Where a greenhouse's film roof meets its rigid end wall, one part must hold the film and cover the panels' edge.

Distances run up the frame's centre line from the floor:

- to 609 mm, a 42.4 mm post; then a 33.7 mm bow, straight to 1,200 mm, then bent to 1,625 mm radius through 63°, then straight. The next part begins at 3,658 mm. The lowest 16 mm stays free.
- Panels: 8 mm thick, inner face 22.65 mm outward of the frame's centre plane, edge 9 mm outside its centre line. They must slide as they grow.
- Film: 0.15 mm, held unpierced by a 2 mm zigzag wire that springs out between walls 24 mm apart.
- In the way: an 18 mm bolt head at 395 mm, and a band 22 mm wide and 2 mm thick round the bow at 1,525 mm. The bow's foot stands inside the post from 359 mm up, and the screws must miss it.
- Fixing: No. 12 self-drilling screws.

Outdoors; 600 a year, all of this hand.

One constant section does both jobs, so it is extruded in 6063 aluminium, rolled to the frame's curve and then drilled. The back follows the post, eases inward between 615 and 795 mm, and lies on the bow above.

The film's groove is 24 mm wide inside with an 18 mm mouth, so a 3 mm lip on each side keeps the wire in. Edges that the film passes are rounded to 0.7 mm.

Beside the groove, a 26 mm leg covers the panels' outer face and a 15 mm rib stands behind them. The slot between is 9.2 mm, so an 8 mm panel can slide. The leg laps the panel by 14 mm at the post and 18 mm at the bow.

Holes of 6 mm pass the screws: two at the post, then one every 305 mm. A 20 mm hole clears the bolt head, and a slot of 40 x 22 mm clears the band.

The part in CadQuery (millimetres):

```python
"""Left gable channel, as seen from outside the house.

The origin is on the floor at mid-span, in the frame's centre plane; x runs toward the channel, y out of the house, z up.
"""

from math import cos, degrees, floor, radians, tan
import cadquery as cq

SPAN = 4877
SIDE = 1200
SHOULDER_R = 1625
SLOPE = 27
BOW_D, POST_D = 33.7, 42.4  # stock sizes of 1 in and 1-1/4 in pipe
BASE_T = 12
FOOT_Z = BASE_T + 4  # the channel begins above the post's base plate and its weld beads
FOOT_BOLT_Z = 395
HALF = SPAN / 2
BOW_R, POST_R = BOW_D / 2, POST_D / 2
SWEEP, CENTRE_X = 90 - SLOPE, HALF - SHOULDER_R
KNEE_Z = SIDE + SHOULDER_R * tan(radians(SWEEP / 2))
APEX_Z = KNEE_Z + HALF * tan(radians(SLOPE))
SHOULDER_END = SIDE + SHOULDER_R * radians(SWEEP)
APEX = SHOULDER_END + (CENTRE_X + SHOULDER_R * cos(radians(SWEEP))) / cos(radians(SLOPE))
SCREW_PASS = 6
BRACE_TOP = 1525
RUN_GAP = 2
WEB = 1.5
LOCK_H = 12
GROOVE_W = 24
MOUTH_W = 18
LIP_R = 0.7
LOCK_PITCH = 305
LOCK_W, LIP_H = GROOVE_W + 2 * WEB, LOCK_H - WEB
SQUARE = 38
PANEL_T = 8
PANEL_PLAY = 0.8
CAP_LEG, CAP_RIB, PEAK_CAP_L = 26, 15, 1070
CAP_STEP = (645, 765)  # corners of the step from the post down onto the bow; their rounding reaches 30 mm beyond
DOME_HOLE, BAND_SLOT_W, BAND_SLOT = 20, 22, (-9, 0, 9)  # room in its floor for the foot bolt and the brace band
POST_SCREWS = (98, 330)
CAP_FIRST_SCREW = 820
FACE_Y = SQUARE - BOW_R
PANEL_Y = FACE_Y + WEB
TRIM_Y = PANEL_Y + PANEL_T + PANEL_PLAY


def on_bow(along, out=0):
    """A place on the frame's half at +x: x points outward, z up along the tube."""
    turned = min(max(along - SIDE, 0), SHOULDER_END - SIDE)
    shoulder = cq.Location((CENTRE_X, 0, SIDE), (0, 1, 0), -degrees(turned / SHOULDER_R))
    return shoulder * cq.Location((SHOULDER_R + out, 0, along - SIDE - turned))


def roof_z(x, out=0):
    return APEX_Z - x * tan(radians(SLOPE)) + out / cos(radians(SLOPE))


def cap_section():
    """The gable channel: a lock groove whose back lies on the bow, and a slot for the panels' edge."""
    rib_y0, rib_y1 = FACE_Y - PANEL_PLAY / 2, PANEL_Y - PANEL_PLAY / 2
    outline = [
        (0, -LOCK_W / 2),
        (LOCK_H, -LOCK_W / 2),
        (LOCK_H, -MOUTH_W / 2),
        (LIP_H, -MOUTH_W / 2),
        (LIP_H, -GROOVE_W / 2),
        (WEB, -GROOVE_W / 2),
        (WEB, GROOVE_W / 2),
        (LIP_H, GROOVE_W / 2),
        (LIP_H, MOUTH_W / 2),
        (LOCK_H, MOUTH_W / 2),
        (LOCK_H, LOCK_W / 2),
        (WEB, LOCK_W / 2),
        (WEB, TRIM_Y + WEB),
        (-CAP_LEG, TRIM_Y + WEB),
        (-CAP_LEG, TRIM_Y),
        (0, TRIM_Y),
        (0, rib_y1),
        (-CAP_RIB, rib_y1),
        (-CAP_RIB, rib_y0),
        (0, rib_y0),
        (0, -LOCK_W / 2),
    ]
    # Every edge that the film passes is round.
    lip_ends = cq.selectors.BoxSelector((LIP_H + LIP_R, -LOCK_W, -1), (LOCK_H + 1, LOCK_W, 1))
    mouth = cq.selectors.BoxSelector(
        (WEB, -MOUTH_W / 2 - LIP_R, -1), (LOCK_H + 1, MOUTH_W / 2 + LIP_R, 1)
    )
    return cq.Sketch().polygon(outline).vertices(lip_ends + mouth).fillet(LIP_R).reset()


def cap_path(start, end, radius):
    """The line that the gable channels' backs follow: up the post, then over the bow."""
    straights = ((start, POST_R), (CAP_STEP[0], POST_R), (CAP_STEP[1], BOW_R))
    knee = cq.Vector(HALF + BOW_R, 0, roof_z(HALF + BOW_R, BOW_R))
    corners = [
        *[cq.Vector(*on_bow(*at).toTuple()[0]) for at in straights],
        knee,
        cq.Vector(*on_bow(end, BOW_R).toTuple()[0]),
    ]
    path = cq.Workplane("XZ").moveTo(corners[0].x, corners[0].z)
    for before, corner, after in zip(corners, corners[1:], corners[2:]):
        back, ahead = (before - corner).normalized(), (after - corner).normalized()
        reach = radius / tan(back.getAngle(ahead) / 2)
        bend_start, bend_end = corner + back * reach, corner + ahead * reach
        path = path.lineTo(bend_start.x, bend_start.z).tangentArcPoint(
            (bend_end.x, bend_end.z), relative=False
        )
    return path.lineTo(corners[-1].x, corners[-1].z).wire()


CAP_R, CAP_END = SHOULDER_R + BOW_R, APEX - PEAK_CAP_L - RUN_GAP
# (place on the channel's back, diameter)
CAP_HOLES = [
    (on_bow(FOOT_BOLT_Z, POST_R), DOME_HOLE),
    *[(on_bow(along, POST_R), SCREW_PASS) for along in POST_SCREWS],
    *[(on_bow(along, BOW_R), SCREW_PASS) for along in range(CAP_FIRST_SCREW, floor(CAP_END), LOCK_PITCH)],
    *[(on_bow(BRACE_TOP + at, BOW_R), BAND_SLOT_W) for at in BAND_SLOT],
]

result = (
    cq.Workplane("XY", origin=(HALF + POST_R, 0, FOOT_Z))
    .placeSketch(cap_section())
    .sweep(cap_path(FOOT_Z, CAP_END, CAP_R))
)
for place, d in CAP_HOLES:
    drill = cq.Solid.makeCylinder(d / 2, 4 * WEB, cq.Vector(-2 * WEB, 0, 0), cq.Vector(1, 0, 0))
    result = result.cut(drill.moved(place))
```
